- The rotating shell of an outer-rotor fan motor: it holds the magnets, closes their magnetic circuit and carries the wheel. 2,000 rpm, 1.9 N·m at starting.
- Datum: outer face of the closed end; depths run toward the open end.
- Six magnets, 58 mm long, outer radius 48.11 mm, at 12 to 70 mm depth. About 0.6 mWb a pole.
- A cast hub joins the closed end to a 12 mm shaft and must not stand proud of the face.
- A flange with a 102.5 mm bore is welded on at 63 to 82 mm depth.
- The wheel's opening, 102 mm, sits at 83 to 84.5 mm depth and must be centred within 0.05 mm.
- A fixed housing shoulder lies at 86 mm depth.
- Room air, dripping water.

The wall's thickness is set by magnetism. Half a pole's flux, 0.3 mWb, runs round through 3.04 × 58 mm of steel, which gives 1.7 T. A 2 mm wall would need 2.6 T and saturate.

DC01 sheet draws well and conducts flux, so the cup is deep-drawn in two steps, 102.4 mm across and 85 mm deep, with a 6.1 mm inner corner radius. It ends 1 mm short of the housing.

Drawing alone can't centre the wheel within 0.05 mm. The last 3.5 mm of the rim is therefore turned to 101.9 mm, after the flange is welded on, with a small lead-in.

The closed end is sunk 2 mm within 20 mm radius, which gives the hub a place below the face. A 20 mm hole and six 4 mm holes let the hub's metal through and lock it against turning. Paint protects the steel.

CAD program (FreeCAD, mm):

```python
"""Rotor cup. Its origin lies in the closed end's outer face and its open end points to -Z, so a depth of 85 is z = -85.
CUP_END_Z and CUP_Z are the levels of its closed and open ends along the fan's axis; only their difference counts here."""

import math

import FreeCAD as App
import Part
from FreeCAD import Vector

OPENING_R = 51
CUP_R = 51.2
CUP_END_Z = 107
CUP_BEND = 6.1
CUP_T, CUP_Z, RECESS_R, RECESS_H = 3.04, 22, 21, 2
SPIGOT_R, SPIGOT_L, SPIGOT_LEAD = OPENING_R - 0.05, 3.5, 0.4  # the cup's turned rim centres the wheel
HUB_R = 10
KEY_R = 15
KEY_D = 4
KEYS = 6


def outline(*corners):
    """A face through corners (r, z), or (r, z, radius) where they are rounded."""
    points = [Vector(c[0], 0, c[1]) for c in corners]
    bends = []
    for i, corner in enumerate(corners):
        p = points[i]
        if len(corner) == 2:
            bends.append((p,))
            continue
        radius = corner[2]
        a = (points[i - 1] - p).normalize()
        b = (points[(i + 1) % len(points)] - p).normalize()
        half = a.getAngle(b) / 2
        reach = radius / math.tan(half)
        middle = p + (a + b).normalize() * (radius / math.sin(half) - radius)
        bends.append((p + a * reach, middle, p + b * reach))
    edges = []
    for i, bend in enumerate(bends):
        edges.append(Part.LineSegment(bends[i - 1][-1], bend[0]).toShape())
        if len(bend) == 3:
            edges.append(Part.Arc(*bend).toShape())
    return Part.Face(Part.Wire(edges))


def turned(*corners):
    """The outline through corners (r, z), revolved about Z."""
    return outline(*corners).revolve(Vector(0, 0, 0), Vector(0, 0, 1), 360)


t, rim, r, h = CUP_T, CUP_Z - CUP_END_Z, RECESS_R, RECESS_H
cup = turned((HUB_R, -h), (r, -h, 6), (r + 6, 0, 6 + t), (CUP_R, 0, CUP_BEND + t),
             (CUP_R, rim + SPIGOT_L + SPIGOT_LEAD), (SPIGOT_R, rim + SPIGOT_L),
             (SPIGOT_R, rim + SPIGOT_LEAD), (SPIGOT_R - SPIGOT_LEAD, rim), (CUP_R - t, rim),
             (CUP_R - t, -t, CUP_BEND), (r + 6.4, -t, 6), (r + 0.4, -h - t, 6 + t), (HUB_R, -h - t))

key = Part.makeCylinder(KEY_D / 2, t + 2, Vector(KEY_R, 0, -h - t - 1))
for i in range(KEYS):
    cup = cup.cut(key.rotated(Vector(0, 0, 0), Vector(0, 0, 1), i * 360 / KEYS))

result = cup
Part.show(result)
```
